- Closes the core of a ski along the seam, where two skis are clamped side by side into a snowboard. One is needed on each ski.
- Datum: seam x = 0, tail y = 0, running face z = 0.
- Lies between glass plies. The lower ply's top is 2.25 mm above the running face, which climbs about 16° at both tips.
- Must match the core's height: 2 mm at the ends, about 5.1 mm around y = 175 and 1,265, 7.2 mm from y = 325 to 1,056.
- End spacers meet it at y = 30 and 1,535.
- The core's wood is cut to suit its width, but pockets for steel anchors start 6.85 mm from the seam and need wood beside them.
- Two clips press the seam faces together with 300 N each, or 1,100 N if set too tight.
- Wet snow, knocks, -30 to 40 °C; bonded with epoxy.
- 3,000 a year.

This strip keeps water out of the wood and takes the knocks when the skis are pushed together. ABS does both and bonds to epoxy.

I make it 4 mm wide. That leaves 2.85 mm of wood between it and the nearest anchor pocket. If a clip's 1,100 N spreads over only 40 mm of seam, the pressure where the wall is 5.1 mm high is 1,100 / (40 × 5.1) = 5.4 MPa, which is light for ABS.

It starts as extruded strip, is bent hot to the ski's rocker, and is then routed to the core's height profile. Both long sides are straight and parallel, so the same piece fits either ski. The ends are cut square to the running face there, to butt against the spacers.

CAD program (FreeCAD, mm):

```python
"""Inner sidewall."""

import math

import FreeCAD as App
import Part
from FreeCAD import Vector

LENGTH = 1580
ROCKER = [(-10, 31, 0), (92, 1.1, 450), (180, 0, 3800), (1233, 0, 20000), (1410, 1, 820), (LENGTH + 10, 54, 0)]
BASE_T = 1.2
CORE_T = 7.2
CLIP_CORE_T = 5.3
SPACER_T = 2
RUBBER_T = 0.2
FLANGE_T, TIE_T = 0.5, 0.35
LOWER_T = FLANGE_T + RUBBER_T
TIE_Z = BASE_T + LOWER_T
CORE_Z = TIE_Z + TIE_T
DECK_Z, LAND_Z, THIN_Z = CORE_Z + CORE_T, CORE_Z + CLIP_CORE_T, CORE_Z + SPACER_T
SPAN, DECK_RADII = (30, 1535), (375, 730)
TAPER = [(220, LAND_Z, 1000), (315, DECK_Z, 1000), (1070, DECK_Z, 2000), (1205, LAND_Z, 2000)]
INNER_W = 4  # the sidewall


def rounded(corners, off=0):
    """The start, middle and end of each tangent arc along corners (y, z, radius), moved to the left by off."""
    points = [Vector(0, y, z) for y, z, _ in corners]
    ways = [(b - a).normalize() for a, b in zip(points, points[1:])]
    lefts = [Vector(0, -w.z, w.y) * off for w in ways]
    arcs = []
    for k in range(1, len(points) - 1):
        turn = ways[k - 1].getAngle(ways[k])
        reach = corners[k][2] * math.tan(turn / 2)
        start = points[k] - ways[k - 1] * reach + lefts[k - 1]
        end = points[k] + ways[k] * reach + lefts[k]
        bulge = (end - start).Length / 2 * math.tan(turn / 4)
        middle = (start + end) * 0.5 + (ways[k - 1] - ways[k]).normalize() * bulge
        arcs.append((start, middle, end))
    return arcs


def rocker_at(y, level=0):
    """The point that lies level above the running face at y, and the face's direction there, in a straight tip."""
    ends = ROCKER[:2] if y < LENGTH / 2 else ROCKER[-2:]
    a, b = [Vector(0, u, v) for u, v, _ in ends]
    way = (b - a).normalize()
    return a + way * ((y - a.y) / way.y) + Vector(0, -way.z, way.y) * level, way


def deck_corners(tip, blend):
    """One end of the core's top: parallel to the running face at the tip, and blended into the land under the seam clip."""
    a, along = rocker_at(tip, THIN_Z)
    return [(a.y, a.z, 0), (a.y + (LAND_Z - a.z) * along.y / along.z, LAND_Z, blend)]


DECK = [*deck_corners(-9, DECK_RADII[0]), *TAPER, *deck_corners(LENGTH + 9, DECK_RADII[1])[::-1]]


def square_end(y):
    """The low and the high point of an end that is square to the tip's faces and crosses y at half its height."""
    point, way = rocker_at(y)
    middle = point + Vector(0, 0, (CORE_Z + SPACER_T / 2) / way.y)
    half = Vector(0, -way.z, way.y) * (SPACER_T / 2)
    return middle - half, middle + half


def trace(first, arcs, last):
    """The edges of lines and arcs in turn, from the first point to the last."""
    edges = []
    for start, middle, end in arcs:
        edges.append(Part.LineSegment(first, start).toShape())
        edges.append(Part.Arc(start, middle, end).toShape())
        first = end
    edges.append(Part.LineSegment(first, last).toShape())
    return edges


(low_0, high_0), (low_1, high_1) = [square_end(y) for y in SPAN]
bottom = trace(low_0, rounded(ROCKER, CORE_Z), low_1)
top = trace(high_0, rounded(DECK), high_1)
end_0 = Part.LineSegment(high_0, low_0).toShape()
end_1 = Part.LineSegment(low_1, high_1).toShape()

profile = Part.Wire([*bottom, end_1, *top[::-1], end_0])

result = Part.Face(profile).extrude(Vector(INNER_W, 0, 0))
Part.show(result)
```
